The picking hand of a mandolin player brushes and rests on a plate beside the fingerboard, which keeps it off the soundboard. Positions are from the middle of the nut's face toward the fingerboard, in the plane of the fingerboard's underside, x to the treble and y to the head, in mm. The fingerboard's edge runs from (19.2, -190) to (21.6, -282); the plate's supports end 2.6 mm below the plane, a 6 mm spacer with a 2.2 mm screw at (24.5, -210.5) and a 12 mm wide bracket arm with an M3 bolt at (76.5, -309.5). Fingers press with about 10 N, the plate must stay clear of the soundboard, which comes within 5.4 mm of its underside at the inner tail corner, and the hand meets every edge; 600 a year.

Between the supports and the fingerboard's underside there are 2.6 mm. A 2.5 mm sheet fills that and leaves 0.1 mm, so the plate can lie close along the fingerboard and even slip slightly under it.

Black ABS sheet is tough, light and cheap, and the outline is routed in one pass with no mould.

The plate is about 129 × 73 mm. Its inner edge is straight along the fingerboard. The outer edge swings wide at the tail end, where the hand rests and the bolt sits 11 mm from the rim, and narrows toward the neck.

The supports are 112 mm apart. Ten newtons midway give 280 N·mm, and on a section about 50 mm wide that is some 5 MPa, well within ABS. The inner tail corner is worse off: it hangs 56 mm from the bolt, and 10 N there give 560 N·mm and some 11 MPa, still well within ABS. But it sinks about 4.1 mm (10 × 56³ / (3 × 2200 × 65)), and the bracket, of 2 mm steel, gives some 1.4 mm more: the corner lies 79 mm inside its bend, its arm flexes over 29 mm and its upright over about 19 mm (10 × ((79³ − 50³) / 3 + 79² × 19) / (210000 × 8)). That makes 5.5 mm, and the soundboard is only 5.4 mm below, so as drawn the corner touches it. A 10 × 3 mm ABS strip must be glued under the plate, from the bracket's arm to 15 mm short of the corner. It makes the plate there about four times as stiff (270 mm⁴ instead of 65), so the corner sinks about 1.1 + 1.4 = 2.5 mm, and the strip's own end has 4 mm of room. Before the 600 are cut, press a mounted sample with its strip there with 10 N.

A 1 mm bevel runs round the upper edge for the hand. That alone would leave the outline's three corners, of 26° at the neck end, 52° on the outer edge and 87° at the tail, sharp, and the lower edge square. So the corners are rounded to 1.5 mm, which takes about 5 mm off the tip at the neck end, and the lower edge is broken by 0.3 mm. The holes are 2.4 and 3.4 mm, clear for the screw and the bolt.

The model, in FreeCAD:

```python
"""Pickguard. x and y from the nut; z = 0 on the plate's underside, 2.6 mm below the fingerboard's."""

from math import cos, radians, sin

import FreeCAD as App
import Part
from FreeCAD import Vector

WALL = 2.3
BOUT = [12, (45, 22.5), (163, 30)]
POINT = [(3.5, -52.5), 27]
WAIST = [(44, -47.5), 31, (101, 49.5), 27, (43, -63)]
TIP_TURN = 129
PITCH = 5.5
NUT_Y, NUT_Z = 496.5, -9.5
SCREW_CLEAR = 2.4
BOLT_CLEAR = 3.4
GUARD_START, GUARD_T, GUARD_Z, GUARD_BEVEL = (21.5, -323, 4), 2.5, -2.6, 1
GUARD_CORNER_R, GUARD_BREAK = 1.5, 0.3  # the hand meets the corners and the lower edge too
GUARD = [(215, -11), (27, 138), 22, (35, -63), (0, 128), (30, -79), 24]
GUARD_SCREW = (24.5, -210.5)
BRACKET_AT = 154
BRACKET_ARM = 29
BRACKET_Z = -10


def steps_of(steps):
    """Each step as (length, angle, signed radius)."""
    return [(s[0] * radians(abs(s[1])), s[1], s[0] * (1 if s[1] > 0 else -1)) if isinstance(s, tuple) else (s, 0, 0) for s in steps]


def run_length(steps):
    return sum(s[0] for s in steps_of(steps))


def share(step, part):
    return (step[0], step[1] * part) if isinstance(step, tuple) else step * part


def ahead(pose, steps):
    """Where the steps lead from pose (x, y, heading)."""
    x, y, heading = pose
    for length, angle, radius in steps_of(steps):
        chord = 2 * radius * sin(radians(angle / 2)) if angle else length
        x, y = x + chord * cos(radians(heading + angle / 2)), y + chord * sin(radians(heading + angle / 2))
        heading += angle
    return x, y, heading


def outline(pose, steps):
    """The closed profile of the steps, with a straight line back to the start."""
    first = start = Vector(pose[0], pose[1], 0)
    edges = []
    for step in steps:
        mid, end = (ahead(pose, [share(step, part)]) for part in (0.5, 1))
        if run_length([step]):
            stop = Vector(end[0], end[1], 0)
            if isinstance(step, tuple):
                edges.append(Part.Arc(start, Vector(mid[0], mid[1], 0), stop).toShape())
            else:
                edges.append(Part.LineSegment(start, stop).toShape())
            start = stop
        pose = end
    edges.append(Part.LineSegment(start, first).toShape())
    return Part.Face(Part.Wire(edges))


# the neck's frame, with its origin at the nut, in the body's: y from the tail, z up from the soundboard's flat border
NECK = App.Placement(Vector(0, NUT_Y, NUT_Z), App.Rotation(Vector(1, 0, 0), -PITCH))


def guard_bolt():
    """The bracket's bolt on the pickguard's underside, in the neck's frame."""
    to_neck = NECK.inverse()
    normal = NECK.Rotation.multVec(Vector(0, 0, 1))
    part = (BRACKET_AT - run_length(WAIST[:2])) / run_length(WAIST[2:3])
    x, y, heading = ahead((0, WALL, 0), [*BOUT, *POINT, (0, TIP_TURN), *WAIST[:2], share(WAIST[2], part)])
    out = Vector(sin(radians(heading)), -cos(radians(heading)), 0)
    along = out.cross(normal)
    screw = Vector(x, y, BRACKET_Z) + out * WALL

    # follow the bracket's upright from its screw to the pickguard's underside
    upright = out.cross(along)
    height = GUARD_Z - to_neck.multVec(screw).z
    corner = screw + upright * (height / upright.dot(normal))

    bolt = to_neck.multVec(corner - normal.cross(along).normalize() * BRACKET_ARM)
    return bolt.x, bolt.y


GUARD_HOLES = [(GUARD_SCREW, SCREW_CLEAR), (guard_bolt(), BOLT_CLEAR)]

# the outline's corners: at the tail, on the outer edge and at the neck end
GUARD_CORNERS = [ahead(GUARD_START, GUARD[:n]) for n in (0, 4, 7)]

guard = outline(GUARD_START, GUARD).extrude(Vector(0, 0, GUARD_T))
for x, y, _ in GUARD_CORNERS:
    corner = Vector(x, y, GUARD_T / 2)
    edge = min(guard.Edges, key=lambda e: e.CenterOfMass.distanceToPoint(corner))
    guard = guard.makeFillet(GUARD_CORNER_R, [edge])
top = max(guard.Faces, key=lambda f: f.CenterOfMass.z)
guard = guard.makeChamfer(GUARD_BEVEL, top.Edges)
bottom = min(guard.Faces, key=lambda f: f.CenterOfMass.z)
guard = guard.makeChamfer(GUARD_BREAK, bottom.Edges)
for (x, y), d in GUARD_HOLES:
    guard = guard.cut(Part.makeCylinder(d / 2, GUARD_T + 2, Vector(x, y, -1)))

result = guard
Part.show(result)
```
